- A blue ornament for the outside of a toy robot's left thigh. It must also hide a pin head and a screw.
- Datum: the hip axis, where it leaves the thigh.
- Under it, at the datum: a steel pin head 7.4 mm across, sunk below the surface in a recess of about 8 mm. The pin stands still, and the thigh swings about it by 10 degrees either way.
- Also under it: a screw well of 4.9 mm, 22 mm below and 1 mm ahead.
- The thigh's surface is convex. Measured from the thigh's joint plane, its crest is 9.9 mm high at 3 mm above the datum, 12.2 mm at 6 mm below and 14.4 mm at 20 mm below. The wall is 1.7 mm thick.
- Holes in that wall: 2.5 mm across, one 10 mm below the datum, the other 24.6 mm below and 7.6 mm ahead.
- It goes on last, from outside, after pin and screw are in.
- Children from three years: it must stay on under a 90 N pull.
- 100,000 a year.

The trim has to cover two places 22 mm apart, so it is a long plate that runs from 4.4 mm above the hip to 31.3 mm below. Nothing behind it can be reached once the leg is closed, so it can't be screwed from inside. It is glued.

Its back follows the thigh's surface with a gap of 0.04 mm, which gives the glue a thin, even film wherever the two faces meet. Glue must be kept out of the pin's recess: the thigh swings about the pin, and glue on its head would lock the hip. Two 2.4 mm pegs go some 4 mm deep through the wall. They place the trim and add glued area. Loose, it would be small enough to swallow, so the bond has to be proved in the pull test.

The band stands 2.4 mm proud, and a ridge along it 3.5 mm. The sides have 2.5 degrees of draft.

It is ABS, which glues well to an ABS thigh and takes paint. It is gated through a peg, so no mark shows on the blue face.

The model, in build123d:

```python
"""Left thigh trim. The origin lies on the hip axis in the thigh's joint plane, 10.8 mm inside the datum; x runs to the rear, y up and z outward."""

import math
from bisect import bisect
from functools import cache
from itertools import accumulate
from build123d import *

CURVE = -1
OUTER = 1
INNER = -1
DRAFT, RIB_DRAFT = 1, 0.6  # degrees
FAR = 32  # above every form here
THIGH = {OUTER: ((-49.6, -16, 14.6, 16.3, 5, 2.8), (-36, -17, 14.8, 15.9, 4, 2.7), (-20, -17.6, 15.6, 14.4, 3.1, 2.7), (-6, -16, 15.8, 12.2, 2.6, 2.6), (3, -13, 14.4, 9.9, 2.4, 2.5), (8.8, -8.6, 10.4, 6.9, 2.2, 2.3), (11.6, -3, 4.5, 2.8, 2, 2)),
         INNER: ((-49.6, -16, 14.6, 16.5, 5, 2.8), (-36, -17, 14.8, 16.3, 4, 2.7), (-20, -17.6, 15.6, 15.7, 3.1, 2.7), (-6, -16, 15.8, 14.2, 2.6, 2.6), (3, -13, 14.4, 11.7, 2.4, 2.5), (8.8, -8.6, 10.4, 7.8, 2.2, 2.3), (11.6, -3, 4.5, 2.8, 2, 2))}
TRIM = ((-5.5, 4.6, 2), (-7, -17, 6), (-12.4, -23, 3), (-10.4, -28.4, 2), (-3.5, -28.4, 2), (1, -32, 2), (6.6, -30.4, 3), (6.2, 4.6, 2))
TRIM_RIDGE = ((-3.4, 2.4, 1), (-4.8, -18, 6), (-9.4, -23.6, 1.2), (-8.6, -26, 1), (-2.6, -26, 2), (1.4, -29.4, 1), (4.4, -28.6, 1.5), (4, 2.4, 1))
TRIM_RISE, TRIM_RIDGE_RISE, TRIM_PEGS, TRIM_PEG_D = 2.4, 3.5, ((0, -10), (-7.6, -24.6)), 2.4


def slope(degrees):
    return math.tan(math.radians(degrees))


def sin(degrees):
    return math.sin(math.radians(degrees))


def cos(degrees):
    return math.cos(math.radians(degrees))


@cache
def faired(rows, count=241):
    """Many rows at even steps, on curves that pass through the given ones and never overshoot them."""
    steps = [math.hypot(b[0] - a[0], max(abs(v - u) for u, v in zip(a[1:4], b[1:4]))) for a, b in zip(rows, rows[1:])]
    rates = [[(v - u) / h for u, v in zip(a, b)] for a, b, h in zip(rows, rows[1:], steps)]
    slopes = [rates[0], *([2 * p * q / (p + q) if p * q > 0 else 0 for p, q in zip(a, b)] for a, b in zip(rates, rates[1:])), rates[-1]]
    run, out = [0, *accumulate(steps)], []
    for s in (run[-1] * i / (count - 1) for i in range(count)):
        k = min(bisect(run, s), len(steps)) - 1
        t, h = (s - run[k]) / steps[k], steps[k]
        out.append([(1 + 2 * t) * (1 - t) ** 2 * a + t * (1 - t) ** 2 * h * p + t * t * (3 - 2 * t) * b + t * t * (t - 1) * h * q for a, b, p, q in zip(rows[k], rows[k + 1], slopes[k], slopes[k + 1])])
    return out


def row_at(rows, y):
    k = min(max(bisect(rows, y, key=lambda row: row[0]), 1), len(rows) - 1)
    t = min(max((y - rows[k - 1][0]) / (rows[k][0] - rows[k - 1][0]), 0), 1)
    return [a + t * (b - a) for a, b in zip(rows[k - 1], rows[k])]


def grown(rows, grow, ruled, flush):
    """The rows of the form that lies by grow outside the given one (inside, if negative). An end named in flush stays where it is."""
    table = rows if ruled else faired(rows)
    y0, y1 = rows[0][0], rows[-1][0]
    new0, new1 = y0 - grow * (0 not in flush), y1 + grow * (-1 not in flush)
    pick, out = max if grow > 0 else min, []
    for row in rows if ruled else table[::12]:
        y = new0 + (row[0] - y0) * (new1 - new0) / (y1 - y0)
        ball = [(row_at(table, y + grow * sin(a)), grow * cos(a)) for a in range(-90, 91, 3)]
        x0, x1, high = (way * pick(way * near[i] + reach for near, reach in ball) for i, way in ((1, -1), (2, 1), (3, 1)))
        out.append((y, x0, x1, high, *row_at(table, y)[4:]))
    return out


def arch(row, lean, rake, way=1):
    """One section: from x0 over the top to x1. Its feet lean in, and its plane is raked, for draft."""
    y, x0, x1, high, *fullness = row
    points = []
    for turn in (0, 6, *range(18, 163, 18), 174, 180):
        power = 2 / (fullness[turn > 90] if turn != 90 else sum(fullness) / 2)
        swell = 3 / (2 + sin(72) ** power)
        z = high * swell * sin(min(turn, 180 - turn)) ** power
        out = math.copysign(min(swell * sin(abs(90 - turn)) ** power, 1), turn - 90)
        points.append(((x0 + x1) / 2 + ((x1 - x0) / 2 - lean * z) * out, y - rake * z, way * z))
    return Edge.make_bspline(points, [0, 0, 0, *range(11), 10, 10, 10], 3)


@cache
def body(rows, grow=0, ruled=False, flush=()):
    """Half of a sculpted form, standing on z = 0, smooth through its rows or creased at each (ruled)."""
    rows, sections = grown(rows, grow, ruled, flush), []
    for k, row in enumerate(rows):
        a, b = rows[max(k - 1, 0)], rows[min(k + 1, len(rows) - 1)]
        steep = min(math.hypot(1, max(abs(b[1] - a[1]), abs(b[2] - a[2])) / (b[0] - a[0])), 3)
        sections.append(arch(row, slope(1.5 * DRAFT) * steep, slope(DRAFT) * (2 * k / (len(rows) - 1) - 1)))
    skin = Shell.make_loft([Wire([section]) for section in sections], ruled)
    chords = [Edge.make_line(section @ 0, section @ 1) for section in (sections[0], sections[-1])]
    rim = [edge for edge in skin.edges() if abs((edge @ 0.5).Z) < 1e-4]
    ends = [Face(Wire([section, chord])) for section, chord in zip((sections[0], sections[-1]), chords)]
    return Solid(Shell([*skin.faces(), *ends, Face(Wire([*rim, *chords]))])).fix()


def offset_corners(points, grow, closed=True):
    """The corners of an outline moved outward, or those of an open line moved to its right."""
    flat = [Vector(p[0], p[1]) for p in points]
    turning = math.copysign(1, sum(a.cross(b).Z for a, b in zip(flat, flat[1:] + flat[:1]))) if closed else 1
    out = []
    for k, here in enumerate(flat):
        ways = [(flat[(i + 1) % len(flat)] - flat[i]).normalized() for i in (k - 1, k) if closed or 0 <= i < len(flat) - 1]
        first, second = (Vector(way.Y, -way.X) * turning for way in (ways[0], ways[-1]))
        place = here + (first + second) * (grow / (1 + first.dot(second)))
        radius = points[k][2] if len(points[k]) > 2 else 0
        convex = math.copysign(1, ways[0].cross(ways[-1]).Z * turning)
        out.append((place.X, place.Y, max(radius + grow * convex, 0.2) if radius > 0 else radius))
    return out


def outline(points, z=0, grow=0):
    """The closed wire of an outline at height z."""
    points = offset_corners(points, grow)
    first = next(k for k, p in enumerate(points) if p[2] != CURVE)
    points = points[first:] + points[:first]
    at = [Vector(p[0], p[1], z) for p in points]
    runs, edges = [[]], []
    for k, (_, _, radius) in enumerate(points):
        if radius > 0:
            back, on = ((at[i % len(at)] - at[k]).normalized() for i in (k - 1, k + 1))
            half = back.get_angle(on) / 2
            start, end = (at[k] + way * (radius / slope(half)) for way in (back, on))
            edges.append(Edge.make_three_point_arc(start, at[k] + (back + on).normalized() * (radius / sin(half) - radius), end))
            runs[-1].append(start)
            runs.append([end])
        else:
            runs[-1].append(at[k])
            if radius != CURVE:
                runs.append([at[k]])
    runs[-1] += runs.pop(0)
    sides = [Edge.make_line(*run) if len(run) == 2 else Edge.make_spline(run, parameters=list(range(len(run)))) for run in runs]
    return Wire([*sides, *edges])


def prism(points, z0=0, z1=FAR, draft=DRAFT, grow=0):
    """An outline at z0 carried to z1, narrowing by its draft (widening, if that is negative)."""
    if not draft:
        return Solid.extrude(Face(outline(points, z0, grow)), (0, 0, z1 - z0))
    return Solid.make_loft([outline(points, z0, grow), outline(points, z1, grow - abs(z1 - z0) * slope(draft))], True)


def post(at, diameter, z0, z1, draft=RIB_DRAFT):
    """A round post of that diameter at z0, narrowing toward z1 by its draft (widening, if that is negative)."""
    base, high = Plane((*at[:2], z0), x_dir=(0, 1, 0), z_dir=(0, 0, z1 - z0)), abs(z1 - z0)
    return Solid.make_cone(diameter / 2, diameter / 2 - high * slope(draft), high, base) if draft else Solid.make_cylinder(diameter / 2, high, base)


def common(a, b):
    """What two solids share."""
    return Compound((a & b).solids())


def trim_cap():
    """The trim's outer form, which reaches into the thigh."""
    with BuildPart() as cap:
        add(common(body(THIGH[OUTER], TRIM_RISE), prism(TRIM, 5, 22, 2.5)))
        add(common(body(THIGH[OUTER], TRIM_RIDGE_RISE), prism(TRIM_RIDGE, 7, 22, 2.5)))
    return cap.part


def trim_seat():
    return body(THIGH[OUTER], 0.04)


def trim_pegs():
    return [post(at, TRIM_PEG_D, z, 15, 0) for at, z in zip(TRIM_PEGS, (9, 10.4))]


@cache
def make_left_thigh_trim():
    with BuildPart() as trim:
        add(trim_cap())
        add(trim_seat(), mode=Mode.SUBTRACT)
        add(trim_pegs())
    return trim.part


result = make_left_thigh_trim()
```
